- Floor and end walls of a 122 kg field robot's frame; 20 a year.
- Datum: x from the centreline, y rearward from mid-wheelbase, z above ground.
- Joins two side plates: inner faces at x ±161.6, lower edges at z 120, inward top flanges from z 390.7.
- Front: nose panel's back at y −356, M5 screws at x ±128, z 185 and 356. Bumper: M6 at x ±49 and ±89, z 173; towing pull 330 N.
- A start button (nut 25 across corners) reaches in at x 59, z 355, and a lamp lead at x 0, z 310.
- Rear wall's outside at y 356. Switchgear inside spans x ±128.5, z 245 to 375, and comes out rearward.
- M4 screws from below: battery strap at x ±55, y ±117; motor drivers at x ±65, y ±160 and ±230.
- Spray gets in and must run out.

The pan must close the floor, hold the bumper and still let hands reach the electrics. I make floor and both walls from one S235 sheet, 2.66 mm thick, laser-cut and bent twice. So the floor has no seam at its ends, and its side edges are welded to the side plates.

It is 323.2 mm wide to fit between the plates. The walls end at z 387.3, which leaves 3.4 mm under the side plates' flanges. The front opening, 200 × 160 mm, clears the start button and the lamp lead. The rear one, 270 × 152 mm, clears the switchgear by 6.5 mm a side but only 1 mm at the top, and leaves posts 26.6 mm wide.

The front wall has 6.4 and 8.7 mm holes for press nuts, since nobody can hold a loose nut behind it. The floor has 4.5 mm screw holes and two 8 mm drains at y ±300.

The model, in CadQuery:

```python
"""Frame pan."""

import cadquery as cq

SHEET = 1.9
STOUT = 2.66
HEAVY = 3.42
CLEAR = {3: 3.4, 4: 4.5, 5: 5.5, 6: 6.6, 8: 8.2}  # holes for screws
CLINCH = {4: (5.4, 7.9, 2), 5: (6.4, 8.7, 2), 6: (8.7, 11, 4)}  # press nuts: hole, body, height
WHEELBASE = 600
DECK_Z = 396
FRAME_X = 165
FRAME_Y = 356
FLOOR_Z = 120
FRAME_TOP = DECK_Z - SHEET
FRAME_IN = FRAME_X - HEAVY
NOSE_SCREW_X, NOSE_SCREW_ZS = 128, (185, 356)
BUMPER_Z = 173
BUMPER_X = 69
FOOT_PITCH = 40
STRAP_SCREWS = (110, 234)
DRIVER_Y = 195
DRIVER_SCREWS = (130, 70)
SIDES = (1, -1)

NOSE_SCREWS = [(s * NOSE_SCREW_X, z) for s in SIDES for z in NOSE_SCREW_ZS]
BUMPER_SCREWS = [(s * BUMPER_X + k * FOOT_PITCH / 2, BUMPER_Z) for s in SIDES for k in SIDES]


def corners(size, centre=(0, 0)):
    return [(centre[0] + a * size[0] / 2, centre[1] + b * size[1] / 2) for a in SIDES for b in SIDES]


FLOOR_SCREWS = [*corners(STRAP_SCREWS), *[p for s in SIDES for p in corners(DRIVER_SCREWS, (0, s * DRIVER_Y))]]

top = FRAME_TOP - 2 * HEAVY
pan = (
    cq.Workplane("YZ")
    .moveTo(-FRAME_Y, top)
    .lineTo(-FRAME_Y, FLOOR_Z + 2 * STOUT)
    .tangentArcPoint((2 * STOUT, -2 * STOUT))
    .lineTo(FRAME_Y - 2 * STOUT, FLOOR_Z)
    .tangentArcPoint((2 * STOUT, 2 * STOUT))
    .lineTo(FRAME_Y, top)
    .lineTo(FRAME_Y - STOUT, top)
    .lineTo(FRAME_Y - STOUT, FLOOR_Z + 2 * STOUT)
    .tangentArcPoint((-STOUT, -STOUT))
    .lineTo(-FRAME_Y + 2 * STOUT, FLOOR_Z + STOUT)
    .tangentArcPoint((-STOUT, STOUT))
    .lineTo(-FRAME_Y + STOUT, top)
    .close()
    .extrude(FRAME_IN, both=True)
)

# front wall
pan = (
    pan.copyWorkplane(cq.Workplane("XZ", origin=(0, -FRAME_Y, 0)))
    .placeSketch(cq.Sketch().push([(0, 290)]).rect(200, 160).reset().vertices().fillet(12))
    .cutBlind(-STOUT)
    .pushPoints(NOSE_SCREWS)
    .circle(CLINCH[5][0] / 2)
    .cutBlind(-STOUT)
    .pushPoints(BUMPER_SCREWS)
    .circle(CLINCH[6][0] / 2)
    .cutBlind(-STOUT)
)

# rear wall, open before the switchgear
pan = (
    pan.copyWorkplane(cq.Workplane("XZ", origin=(0, FRAME_Y, 0)))
    .placeSketch(cq.Sketch().push([(0, 300)]).rect(270, 152).reset().vertices().fillet(8))
    .cutBlind(STOUT)
)

pan = (
    pan.copyWorkplane(cq.Workplane("XY", origin=(0, 0, FLOOR_Z)))
    .pushPoints(FLOOR_SCREWS)  # strap and drivers are screwed from below
    .circle(CLEAR[4] / 2)
    .cutBlind(STOUT)
    .pushPoints([(0, WHEELBASE / 2), (0, -WHEELBASE / 2)])
    .circle(4)  # drains
    .cutBlind(STOUT)
)

result = pan
```
